A link drives each wing rocker of a micro aircraft through a small lever, and 40 levers are needed a year. Datum is the rocker's pivot axis and the middle plane of its thickness. The lever sits in a 0.55 mm socket that runs from 1.6 to 4.6 mm out from the axis. Its outer end is a pin parallel to the axis, 9.5 mm out, for a link eye with a 0.55 mm bore. The eye with its play is 0.75 mm wide and centred 0.8 mm ahead of the plane on one rocker and 1.7 mm on the other. A 0.3 mm elastic stop sits behind the eye and a 1 mm collar ahead of it. The link pushes and pulls 30 times a second with 0.18 N, and with 0.64 N in a jam.

Lever and pin can be one bent wire, with no joint between them. It is 0.5 mm spring steel, bent soft to a 0.6 mm radius at its centreline, which is 0.35 mm on the inside, and then hardened.

In a jam the wire bends most at the socket's mouth: 0.64 N × 4.9 mm = 3.1 N·mm, or about 255 MPa. Flight gives about 70 MPa. Both are low for hardened wire.

The awkward spot is the bend at the pin. On the nearer eye the stop starts only 0.12 mm ahead of the middle plane, but a straight lever's bend would end at 0.6 mm. So from 5.6 mm out the wire runs back, to 0.6 mm behind the plane at the pin. The bend then ends at 0.1 mm, just behind the stop.

The pin reaches 3.1 mm ahead. The farther eye's collar ends at 3.08 mm, so one lever serves both rockers.

The part in build123d (millimetres):

```python
"""Rocker arm."""

from build123d import *

WIRE_D = 0.5
WIRE_BEND_R = 0.6
LEAD_IN = 0.1  # chamfer on both ends of the wire
ARM_L = 9.5
ARM_BOSS_L = 4.6
ARM_SOCKET_L = 3
ARM_JOG_AT, ARM_JOG = 5.6, 0.6  # the arm is set back, so that its bend ends behind the link's stop
ARM_TIP = 3.1  # ahead of the rocker's middle
ARM_CORNERS = [(ARM_BOSS_L - ARM_SOCKET_L, 0, 0), (ARM_JOG_AT, 0, 0), (ARM_L, 0, -ARM_JOG), (ARM_L, 0, ARM_TIP)]
corners = ARM_CORNERS

with BuildPart() as wire:
    with BuildLine() as path:
        FilletPolyline(*corners, radius=WIRE_BEND_R)
    with BuildSketch(Plane(corners[0], z_dir=Vector(corners[1]) - Vector(corners[0]))):
        Circle(WIRE_D / 2)
    sweep(path=path.wire())
    chamfer(wire.faces().filter_by(GeomType.PLANE).edges(), LEAD_IN)

result = wire.part
```
